Inside the cover of a bench mixer stands a mains motor that sheds about 70 W in runs of three minutes, and its fan must draw fresh air, not what it has just warmed. Design the duct, 3,000 a year. Heights count from the carrier the motor stands on. The motor is 54 mm across; the fan on top is 46 mm across, with blade tips at 98 mm, and blows down. The cover is 90.2 mm inside, with its roof at 111.1 mm; the roof's air holes lie within 30 mm of the axis. Warm air leaves through slots in the cover's rear, 19 to 41 mm up. M4 threads wait in the carrier 37.5 mm left and right of the axis. Motor leads at mains voltage run down inside the cover to terminals at the motor's rear, 7 to 15 mm up, need 8 mm of space, and must not touch fan or commutator.

A sleeve round the motor does both jobs: air inside, leads outside. Beside live parts and brushes it should insulate and not feed a flame, so it is moulded in PA6-GF30 V0.

The inside is 56 mm across at the roof and widens by 1 degree downward, so the core draws straight out. It clears the motor by nearly 2 mm. Outside, at least 13 mm remains to the cover for the leads.

The roof's underside lies at 100 mm, 2 mm above the blades, with a 28 mm eye over the fan's middle. A collar goes on up to 110.5 mm, 0.6 mm short of the cover, so the fan draws from the roof's holes.

The outlet is a window at the rear, 44 mm wide at its foot and 15 mm high. It is open at the bottom edge, so the tool needs no slide. The leads pass in through it to the motor's terminals, well below fan and commutator. Two feet, 2.5 mm thick, take the screws. The walls are about 2 mm.

The model, in CadQuery:

```python
"""Air guide. Leads air from the top vents into the fan's eye and down the motor, and keeps the leads off fan and commutator."""

from math import radians, tan
import cadquery as cq

SCREW_CLEAR = 4.5
COVER_D = 92
GUIDE_R, GUIDE_T, GUIDE_ROOF, GUIDE_H, GUIDE_DRAFT = 28, 2, 100, 110.5, 1
GUIDE_EYE, GUIDE_OUTLET = 28, (44, 15)
GUIDE_SCREWS, GUIDE_SCREW_R, GUIDE_FOOT, GUIDE_FOOT_T = (0, 180), 37.5, (85, 14), 2.5


def lean(height, angle):
    return height * tan(radians(angle))


def guide_outlet():
    width, height = GUIDE_OUTLET
    top_width = width - 2 * lean(height, 90 - 80)
    return (
        cq.Workplane("XZ")
        .polyline([(-width / 2, 0), (width / 2, 0), (top_width / 2, height), (-top_width / 2, height)])
        .close()
        .extrude(-COVER_D)
        .edges("|Y and >Z")
        .fillet(3)
    )


skirt, top = lean(GUIDE_ROOF, GUIDE_DRAFT), GUIDE_ROOF + GUIDE_T
collar, outside = lean(GUIDE_H - GUIDE_ROOF, GUIDE_DRAFT), GUIDE_R + GUIDE_T
section = (
    cq.Sketch()
    .polygon([
        (GUIDE_R + skirt, 0), (outside + skirt, 0), (outside - collar, GUIDE_H), (GUIDE_R + collar, GUIDE_H), (GUIDE_R, top),
        (GUIDE_EYE / 2 + 1, top), (GUIDE_EYE / 2, GUIDE_ROOF), (GUIDE_R, GUIDE_ROOF), (GUIDE_R + skirt, 0),
    ])
    .vertices(cq.selectors.BoxSelector((GUIDE_R - 0.01, GUIDE_ROOF - 1, -1), (GUIDE_R + 0.01, top + 1, 1)))
    .fillet(GUIDE_T / 4)
)
guide = cq.Workplane("XZ").placeSketch(section).revolve(360, (0, 0, 0), (0, 1, 0))

# feet
feet = (
    cq.Workplane("XY")
    .rect(*GUIDE_FOOT)
    .extrude(GUIDE_FOOT_T)
    .edges("|Z")
    .fillet(3)
    .faces(">Z")
    .workplane()
    .polarArray(GUIDE_SCREW_R, 0, 360, len(GUIDE_SCREWS))
    .hole(SCREW_CLEAR)
    .faces(">Z")
    .workplane()
    .hole(2 * (GUIDE_R + skirt + GUIDE_T / 2))
)

result = guide.union(feet).cut(guide_outlet())
```
